Between a 40 mm servo and the belt case of a linear slider goes this plate, which centres the motor and slides sideways with it to tension the belt, with 75 N between the shafts. The motor has a 30 mm pilot, 3 high, an 8 mm shaft 25 long, and M4 screws on a 46 mm circle at two opposite corners: the upper one toward the slider's screw and the lower one away. From the motor's axis, M3 screws come through the case 16.5 toward the slider's screw, 8 above and below, and 15.5 away from it, 10.5 above and below. A pulley 26 across, already on the shaft, has to pass through, and its teeth end 13.8 beyond the case's face; the slider's body stands 25 from the axis and comes 1.5 nearer when the belt is freed. Output is 5,000 a year.

Thickness comes first. The shaft has to reach the end of the pulley's teeth, 13.8 mm past the case, so at most 25 - 13.8 = 11.2 mm is left for the plate. I take 11, which also holds M4 threads 7 deep with their drill points still inside the metal.

A 42 mm square covers the motor's face and stays 2.5 mm off the body when slid fully inward. The bore is 27 mm, so the 26 mm pulley goes through with the motor, and the pilot recess, 30 mm and 3.7 deep, leaves 0.7 mm below the motor's rim.

The M3 threads enter from the case side, 5.5 deep, so the plate is tightened from inside the case while the motor stays fixed to it.

It is a plain plate with one accurate recess, so it is milled from 6061-T6 flat bar and anodised. The motor face and its pilot are cut in one holding, with the finished case side seated flat in the vice. The two faces are then parallel, which keeps the shaft square to the belt.

The model, in build123d:

```python
"""Motor flange. z = 0 lies on the case's face, and the motor bolts to z = flange_thick.

The origin is on the motor's axis; x points away from the slider's screw, and y up.
"""

from math import cos, radians, sin, tan
from build123d import *

flange_size, flange_thick, flange_corner = 42, 11, 3.5
pilot_d, pilot_depth, flange_bore = 30, 3.7, 27
motor_circle = 46
motor_thread_depth = 7
flange_screws = [(y, s * z) for y, z in ((16.5, 8), (-15.5, 10.5)) for s in (1, -1)]  # about the motor's axis, their heads clear of the belt
flange_thread_depth = 5.5
tap_drill = {2.5: 2.05, 3: 2.5, 4: 3.3, 5: 4.2}
pitches = {2.5: 0.45, 3: 0.5, 4: 0.7, 5: 0.8}
lead_in = 0.3


def outline(points, plane=Plane.XY):
    """A face through (u, v) or (u, v, corner radius)."""
    with BuildSketch() as shape:
        Polygon(*[p[:2] for p in points], align=None)
        for p in points:
            if len(p) > 2:
                fillet(shape.vertices().sort_by_distance((*p[:2], 0))[0], p[2])
    return plane * shape.sketch


def turned(points):
    """A solid of revolution about Z through (radius, z)."""
    with BuildPart() as solid:
        revolve(outline(points, Plane.XZ), Axis.Z)
    return solid.part


def hole(d, depth, point=True, mouth=lead_in):
    """A hole from z = 0 down, with a lead-in and the drill's point."""
    r = d / 2
    top = [(r + mouth, 0), (r, -mouth)] if mouth else [(r, 0)]
    return turned([(0, 0), *top, (r, -depth), (0, -depth - (r * tan(radians(20)) if point else 0))])


def drill_depth(d, depth):
    return depth + 2 * pitches[d]


def tapped(d, depth):
    """A blind thread from z = 0 down, with its tap drill running on."""
    r, core, floor = d / 2, tap_drill[d] / 2, drill_depth(d, depth)
    return turned([(0, 0), (r, 0), (r, -depth), (core, -depth), (core, -floor), (0, -floor - core * tan(radians(20)))])


def round_axis(circle, angles):
    return [(circle / 2 * cos(radians(a)), circle / 2 * sin(radians(a))) for a in angles]


motor_holes = round_axis(motor_circle, (135, 315))

with BuildPart() as flange:
    with BuildSketch() as square:
        Rectangle(flange_size, flange_size)
        chamfer(square.vertices(), flange_corner)
        Circle(flange_bore / 2, mode=Mode.SUBTRACT)
    extrude(amount=flange_thick)
    with Locations((0, 0, flange_thick)):
        add(hole(pilot_d, pilot_depth, point=False), mode=Mode.SUBTRACT)
    with Locations([(u, v, flange_thick) for u, v in motor_holes]):
        add(tapped(4, motor_thread_depth), mode=Mode.SUBTRACT)
    with Locations([Location((-y, z, 0), (180, 0, 0)) for y, z in flange_screws]):
        add(tapped(3, flange_thread_depth), mode=Mode.SUBTRACT)

result = flange.part
```
